This piece carries the lead screw that raises a disc launcher.

- Datum: centre of the front cross bar, at its top face. Cross bars, 15 mm wide, lie at 0, 93, 158 and 292.5 mm.
- Screw axis: 25 mm above the bars. The thrust block's base is 15 mm below that axis.
- M3 screws: at 0, ±8 mm from the centreline; thrust block at 38.5 mm, ±10.5 mm, screwed from below; end blocks at 158 and 292.75 mm, ±8 mm, with screws that also pass the bars.
- Load: 340 N along the screw, about 1000 N for a moment if its motor stalls. The nut presses down with up to 80 N between the last two bars.
- Room: 7.5 mm ahead of the datum to a motor plate; 20 mm to the left of the centreline to a circuit board.
- Mass is critical. One a year.

The screw's thrust acts above its support and tries to tip the thrust block, so the support must resist bending at little mass. I use 30 × 10 × 1 mm box tube in 6063-T6, sawn to 307 mm. Its 10 mm height brings the thrust block to the screw's axis.

The thrust acts 20 mm above the tube's middle: 340 × 20 = 6800 N mm. At the thrust block's holes the section modulus falls to about 166 mm³, which gives 41 N/mm², and about 120 N/mm² at a stall, still below the yield of about 170 N/mm² that the T6 temper gives. The nut's load is milder. At mid-span, 80 × 134.5 / 4 = 2700 N mm.

A tightened screw would crush 1 mm walls. One wall is therefore opened to 6.2 mm at each screw, and a sleeve goes in and bears on the opposite wall. At the thrust block the opening is below, where the heads sit. At the other screws it is on top. All holes are drilled in a jig.

The part in build123d (millimetres):

```python
"""Spine. The origin is the middle of the tube, 146.5 mm behind the brief's datum and 5 mm above it; z runs to the rear, y up."""

import math
from collections import namedtuple
from build123d import *

X = Vector(1, 0, 0)
Z = Vector(0, 0, 1)
LEFT = -1
RIGHT = 1
SIDES = (LEFT, RIGHT)
Section = namedtuple("Section", "kind w h wall", defaults=(0, 0))
EDGE = 0.4  # clearance holes are cut so far past each end of the grip
SLEEVE_PLAY = 0.2
CLEARANCE = {3: 3.4, 4: 4.5, 6: 6.6}
PITCH = {3: 0.5, 4: 0.7, 5: 0.8, 6: 1, 8: 1.25}
NUT = {3: (5.5, 2.4, 4), 4: (7, 3.2, 5), 5: (8, 2.7, 0), 6: (10, 5.2, 7), 8: (13, 6.8, 9.2)}  # across flats, height, height with nylon ring
SCREW_LENGTHS = {3: (8, 10, 12, 16, 20, 25, 30, 35, 40, 45), 4: (30, 50), 6: (30,)}
SPACER = {3: Section("tube", 6, wall=1.3), 4: Section("tube", 8, wall=1.7), 6: Section("tube", 10, wall=1.7)}  # spacers, and crush sleeves in tubes
RAIL_Z = 378
TUBE = Section("box", 15, 15, 1)  # cross bars
BAR_Y = (-116, 42, 176.5, -23)
SPINE, SPINE_Y, SPINE_BOLT_X = Section("box", 30, 10, 1), (-123, 184), 8
SPINE_TOP = RAIL_Z + SPINE.h
NUT_SLIDE = 2  # acetal strip on the spine; it bears the nut and keeps it from turning
BLOCK_W = 25
END_BLOCK = Section("rect", BLOCK_W, 12)
THRUST_BLOCK = Section("rect", 38, 15)
THRUST_Y = -85
THRUST_BOLT_X = 10.5
NUT_BLOCK = Section("rect", BLOCK_W, 24)
LINK_L = 245
LINK_TOP, LINK_FOOT_Z = (-80, 450), 395
NUT_Y = LINK_TOP[0] + math.sqrt(LINK_L**2 - (LINK_TOP[1] - LINK_FOOT_Z) ** 2)


def place(origin, x, y):
    """A piece's origin and its own x and y, in the product."""
    return Location(Plane(origin, x_dir=x, z_dir=x.cross(y)))


def upright(origin, z, x=None):
    """The place of a round piece by its axis."""
    return Location(Plane(origin, z_dir=z, x_dir=x))


def mid(span):
    return (span[0] + span[1]) / 2


def extent(span):
    return span[1] - span[0]


SPINE_AT = place((0, mid(SPINE_Y), RAIL_Z + SPINE.h / 2), -X, Z)
END_BLOCK_Y = (BAR_Y[1], NUT_Y + (NUT_BLOCK.h + END_BLOCK.h) / 2)
THRUST_BLOCK_AT = Pos(0, THRUST_Y + THRUST_BLOCK.h / 2, SPINE_TOP)
Bolt = namedtuple("Bolt", "at way grip size length nut button sleeves", defaults=[False, ()])
Sleeve = namedtuple("Sleeve", "at way size long")


def bolt(at, way, grip, size=3, button=False):
    """A screw whose head bears at a point, with a nut beyond the grip."""
    need = round(grip, 1) + NUT[size][2] + PITCH[size]
    return Bolt(Vector(at), way, grip, size, next(n for n in SCREW_LENGTHS[size] if n >= need), True, button)


def screw(at, way, grip, length, size=3):
    """A screw into a tapped hole beyond the grip."""
    return Bolt(Vector(at), way, grip, size, length, False)


def sleeved(bolts, tube, under=0, from_tip=False):
    """Adds a crush sleeve: it goes in through one wall of a tube, so far under the head or short of the tip's end of the grip, and bears on the other."""
    long = round(tube.h - tube.wall, 1)
    mouth = lambda b: (b.at + b.way * (b.grip - under), -b.way) if from_tip else (b.at + b.way * under, b.way)
    return [b._replace(sleeves=(*b.sleeves, Sleeve(*mouth(b), b.size, long))) for b in bolts]


SPINE_BOLTS = [bolt((s * SPINE_BOLT_X, BAR_Y[0], SPINE_TOP), -Z, SPINE.h + TUBE.h) for s in SIDES]
END_BLOCK_SCREWS = [screw((s * SPINE_BOLT_X, y, RAIL_Z - TUBE.h), Z, TUBE.h + SPINE.h + NUT_SLIDE, 35) for y in END_BLOCK_Y for s in SIDES]
THRUST_SCREWS = [screw((s * THRUST_BOLT_X, THRUST_BLOCK_AT.position.Y, RAIL_Z), Z, SPINE.h, 16) for s in SIDES]
SPINE_BOLTS = sleeved(sleeved(SPINE_BOLTS, SPINE), TUBE, from_tip=True)
END_BLOCK_SCREWS = sleeved(sleeved(END_BLOCK_SCREWS, TUBE), SPINE, NUT_SLIDE, from_tip=True)
THRUST_SCREWS = sleeved(THRUST_SCREWS, SPINE)
BASED = (Align.CENTER, Align.CENTER, Align.MIN)


def profile(section):
    """The section of a length of stock: an angle has its heel, a channel its back at the origin."""
    kind, w, h, wall = section
    with BuildSketch(mode=Mode.PRIVATE) as shape:
        if kind in ("round", "tube"):
            Circle(w / 2)
        else:
            align = {"angle": Align.MIN, "channel": (Align.CENTER, Align.MIN)}.get(kind, Align.CENTER)
            Rectangle(w, h, align=align)
        if kind == "tube":
            Circle(w / 2 - wall, mode=Mode.SUBTRACT)
        elif wall:
            with Locations({"angle": (wall, wall), "channel": (0, wall)}.get(kind, (0, 0))):
                Rectangle(w - (wall if kind == "angle" else 2 * wall), h - 2 * wall * (kind == "box"), align=align, mode=Mode.SUBTRACT)
    return shape.sketch


def drill(at, start, way, d, depth):
    """A hole given in the product, in the piece that lies at that place."""
    with Locations(at.inverse() * upright(start, way)):
        Cylinder(d / 2, depth, align=BASED, mode=Mode.SUBTRACT)


def clear(at, bolts):
    """Clearance holes for the bolts that pass through the piece."""
    for d, grip in sorted({(CLEARANCE[b.size], b.grip) for b in bolts}):
        with Locations([at.inverse() * upright(b.at - b.way * EDGE, b.way) for b in bolts if (CLEARANCE[b.size], b.grip) == (d, grip)]):
            Cylinder(d / 2, grip + 2 * EDGE, align=BASED, mode=Mode.SUBTRACT)


def clear_tube(at, bolts):
    """Clearance holes, opened out in one wall for the crush sleeves."""
    clear(at, bolts)
    for sleeve in (sleeve for b in bolts for sleeve in b.sleeves):
        drill(at, sleeve.at, sleeve.way, SPACER[sleeve.size].w + SLEEVE_PLAY, sleeve.long / 2)


with BuildPart() as spine:
    extrude(profile(SPINE), extent(SPINE_Y) / 2, both=True)
    clear_tube(SPINE_AT, SPINE_BOLTS + END_BLOCK_SCREWS + THRUST_SCREWS)

result = spine.part
```
